Liquid from a spilt 2 ml tube collects in the dished deck of a small laboratory centrifuge, and this part must keep it out of the 42 mm hole through which the drive rises. Heights count from the deck's surface, where the wall is 2.2 mm thick: below the hole a steel flange lies at −5.7 mm, inside it a motor carrier 33 mm across reaches 7 mm, two screw heads within 10.5 mm of the axis reach 9.1 mm, and a 6.5 mm hub neck turning at 7000 rpm runs from 10 mm up to a 13 mm slinger disc, whose underside is at 14.1 mm. The whole drive, disc included, is pushed up through this part, floats on rubber and must move 1 mm up or down freely; the deck is wiped with 70% ethanol at 5 to 40 °C, and 20,000 are needed a year.

This is a hat with a hole in its crown, standing over the drive and sealed to the deck. I mould it in EPDM, which withstands ethanol and is soft enough to push a lip of 45.6 mm through the 42 mm hole, so it needs no glue or screws. The groove is moulded 1.6 mm wide for a 2.2 mm wall, so flange and lip stay pressed on both faces.

The roof's underside is at 10.5 mm, 1.4 mm above the screw heads, and the mouth's rim at 12.7 mm, 1.4 mm below the slinger. Both gaps outlast the drive's 1 mm of travel.

The mouth is 11 mm wide, which leaves 2.25 mm round the neck. It stretches over the 13 mm slinger as the drive is fitted, and the slinger then covers it. Sloping shoulders shed drips into the dish. The crown is flat near the middle, so a rim 0.7 mm high keeps a film of liquid from creeping into the mouth.

The model, in OpenSCAD:

```openscad
// Motor collar. The origin is on the dish; flange and lip are moulded closer than the deck's wall, and seal on it.

$fn = 180;

WALL = 2.2;
DECK_HOLE_R = 21;
NIP = 0.3;

ARC_STEPS = 12;

function unit(v) = v / norm(v);

// The arc of radius r that rounds corner p between its neighbours a and b.
function rounded(a, p, b, r) =
    let (
        u = unit(a - p),
        v = unit(b - p),
        half = acos(u * v) / 2,
        centre = p + unit(u + v) * r / sin(half),
        from = p + u * r / tan(half) - centre,
        start = atan2(from[1], from[0]),
        sweep = sign(u[1] * v[0] - u[0] * v[1]) * (180 - 2 * half)
    )
    [for (i = [0 : ARC_STEPS])
        let (angle = start + sweep * i / ARC_STEPS)
        centre + r * [cos(angle), sin(angle)]];

function xy(p) = [p[0], p[1]];

// A face through corners (u, v); a third number rounds that corner.
module outline(points) {
    n = len(points);
    polygon([
        for (i = [0 : n - 1])
            let (p = points[i])
            each len(p) == 3
                ? rounded(xy(points[(i + n - 1) % n]), xy(p), xy(points[(i + 1) % n]), p[2])
                : [p]
    ]);
}

// An outline (r, z) revolved about z.
module turned(points) {
    rotate_extrude()
        outline(points);
}

lip = NIP - WALL;

turned([
    [26.7, -NIP], [26.6, 1, 0.4], [24, 1.2], [23.4, 3.6], [22.6, 4],
    [19.2, 9.2, 3], [13.5, 12, 3], [7.2, 12], [6.3, 12.7], [5.5, 12.7],
    [5.5, 10.5], [13.1, 10.5, 1.5], [18.1, 8.1, 1.5], [19.5, 5.8],
    [19.6, -WALL - 1.5], [22, -WALL - 1.5], [22.8, -WALL - 0.5],
    [22.8, lip], [DECK_HOLE_R, lip], [DECK_HOLE_R, -NIP]
]);
```
